When the robot's brush head comes down, it rests on two adjustable M8 bolts. This part is what each bolt head strikes.

It sits in an aluminium channel on the back of the head, open toward the bolt: 16 high inside and 8 deep. Two M4 socket screws, 36 apart on the channel's centre line, run through it and the posts behind into the hood; their heads are 7 across. The bolt meets it midway between them with a hexagon head, 13 across flats and 15 across corners. Static load is 105 N, with knocks when someone drops the head. The bolt head must never touch the channel, however it is turned. Wet, with grit. 600 a year.

A bolt head hammering on aluminium would soon dent it and shift the brush's depth, so the pad is stainless 304. Flat bar of 15 x 10 already has the section I want; it only needs sawing to 52 and two drilled holes.

The 15 height drops into the 16 channel with 0.5 to spare each side. The 10 thickness fills the 8 depth and stands 2 proud, so the bolt's head stops outside the channel at any angle of its corners.

Two 4.5 holes at ±18 let the screws clamp the pad to the channel's back and the posts behind it. Between a screw head and the bolt's corner there is 18 - 3.5 - 7.5 = 7 mm. As a beam over that 36 mm span it sees 945 / 250 = 4 MPa, so the thickness is set by the channel, not by strength. Tumbling takes off the burrs.

CAD program (FreeCAD, mm):

```python
"""Stop pad. Flat bar in the squeegee's channel, over two of its posts. It stands proud of the lips, so the stop bolt's head stays outside them."""

import FreeCAD as App
import Part
from FreeCAD import Vector

CLEAR = {3: 3.4, 4: 4.5, 5: 5.5, 6: 6.6, 8: 9.0}
PAD_L, PAD_H, PAD_T, PAD_SCREW_X = 52, 15, 10, 18

pad = Part.makeBox(PAD_L, PAD_H, PAD_T, Vector(-PAD_L / 2, -PAD_H / 2, 0))
for x in (-PAD_SCREW_X, PAD_SCREW_X):
    pad = pad.cut(Part.makeCylinder(CLEAR[4] / 2, PAD_T + 2, Vector(x, 0, -1)))

result = pad
Part.show(result)
```
